- Supports the upper end of a fixed gear pin in the moulded lid of a small servo.
- Measured upwards from the top of the gear on that pin: the pin ends at 1.65 mm and the lid's outer face is at 2.6 mm.
- The pin is hardened steel, 1 mm h5, with its last 0.3 mm tapered.
- The lid is glass-filled PBT. It can have a seat moulded to suit, in a boss 4 mm across whose lower face is at 0.27 mm.
- The pin pushes sideways with 90 N at stall. Straight on the plastic, that would wear the hole oval and spoil the gear centres.
- The gear may float up by about 0.1 mm and then rubs on this piece, greased.
- The lid is lowered over the pin without a view of it.
- One per servo, 30,000 a year.

The plastic needs a larger bearing area than a 1 mm pin offers. A sleeve of 2.22 mm outside and 1.8 mm length has 1.6 mm of full diameter between its chamfers, of which the boss holds about 1.4 mm. It presses on the lid with 90 / (2.22 × 1.4) = 29 MPa; the bare pin over the same length would give 64 MPa. The boss keeps about 0.9 mm of wall round it.

Phosphor bronze suits the greased end face, on which the gear can rub. The piece is a plain ring, so it is turned from bar, and its outside is knurled to hold in the plastic.

The bore is 1.01 mm, so the pin slides in with little play. At the lower end it opens by 0.2 mm all round, to catch the pin's tapered tip as the lid comes down. The upper end has only a 0.1 mm chamfer.

The model, in OpenSCAD:

```openscad
// Pin bush. Heights count up from its lower face, which lies 0.12 mm above the top of the gear.

$fn = 96;

PUSH = 0.01;
PLASTIC_PRESS = 0.02;
BREAK = 0.1;
PIN_D = 1.0;
PIN_BUSH_D = 2.2;
PIN_BUSH_H = 1.8;
PIN_BUSH_MOUTH = 0.2;
outside = PIN_BUSH_D + PLASTIC_PRESS;
bore = PIN_D + PUSH;
height = PIN_BUSH_H;
mouth = PIN_BUSH_MOUTH;

module sleeve() {
    rotate_extrude()
        polygon([
            [bore / 2 + mouth, 0],
            [outside / 2 - BREAK, 0],
            [outside / 2, BREAK],
            [outside / 2, height - BREAK],
            [outside / 2 - BREAK, height],
            [bore / 2 + BREAK, height],
            [bore / 2, height - BREAK],
            [bore / 2, mouth]
        ]);
}

sleeve();
```
